- Carries the upper of two beaters that tear feed loose at the front of a wagon.
- Datum: middle of the wagon; positive toward the drive side.
- Beater: a tube on two steel discs, 8 mm thick, centred at ±470 mm, to be joined to the shaft for good.
- Bearings: flange units of 40 mm bore, seated at ±515 mm; inner rings end at ±566 mm.
- Chain sprocket: centred at +579 mm, hub from 570 to 600 mm, bore 40 mm with a 12 × 8 mm keyway. The standard key is 56 mm long.
- Load: 190 Nm at most, which is 3.3 kN of chain pull at the sprocket. 140 rpm.
- Silage dust and moisture.
- The year's need is 150.

The discs are welded on, so I choose S355 over a higher-carbon steel that could crack beside the weld. Strength isn't the problem: 3.3 kN of chain pull, 45 mm outside the bearing's balls, makes 150 Nm and 24 MPa in a 40 mm bar.

One shaft runs right through the beater. Two stub shafts would save some steel, but they'd have to be welded in line with each other, and at 140 rpm any error shakes the bearings.

It is bright bar, sawn to 1,204 mm and ground to 39.96 mm. On the plain side it ends at -570 mm, just past the bearing ring. On the drive side it runs to +634 mm, because the 56 mm key can't start before the ring ends at 566 mm: its seat lies from 569 to 625 mm. That single keyway is the only milling.

CAD program (FreeCAD, mm):

```python
"""Upper beater shaft."""

import FreeCAD as App
import Part
from FreeCAD import Vector

KEY = {25: (8, 7, 4), 40: (12, 8, 5), 50: (14, 9, 5.5), 55: (16, 10, 6), 60: (18, 11, 7)}  # DIN 6885 by shaft: width, height, depth
SHAFT_PLAY = 0.04
LEAD_IN = 0.4
KEY_L = {25: 40, 40: 56, 50: 90, 60: 100}
BODY_X = 500
BODY_T = 3
COVER_T = 12


def slot(x, a, b, width):
    r = width / 2
    return Part.Face(Part.Wire([
        Part.LineSegment(Vector(x, r, a), Vector(x, r, b)).toShape(),
        Part.Arc(Vector(x, r, b), Vector(x, 0, b + r), Vector(x, -r, b)).toShape(),
        Part.LineSegment(Vector(x, -r, b), Vector(x, -r, a)).toShape(),
        Part.Arc(Vector(x, -r, a), Vector(x, 0, a - r), Vector(x, r, a)).toShape(),
    ]))


def keyway(shaft, d, z):
    """Mills the seat of a key, which faces +x, with its middle at z."""
    width, _, depth = KEY[d]
    half = (KEY_L[d] - width) / 2
    return shaft.cut(slot(d / 2 - depth, z - half, z + half, width).extrude(Vector(d, 0, 0)))


SKIN_X = BODY_X + BODY_T
COVER_X = SKIN_X + COVER_T
BEATER_CHAIN_X = COVER_X + 64
UPPER_BEATER_KEYS = (BEATER_CHAIN_X + 18,)
d = 40
start = -COVER_X - 55
end = BEATER_CHAIN_X + 55
keys = UPPER_BEATER_KEYS
play = SHAFT_PLAY

r = (d - play) / 2
p = Part.makeCylinder(r, end - start, Vector(0, 0, start))
p = p.makeChamfer(LEAD_IN, [e for e in p.Edges if isinstance(e.Curve, Part.Circle)])
for z in keys:
    p = keyway(p, d, z)

result = p
Part.show(result)
```
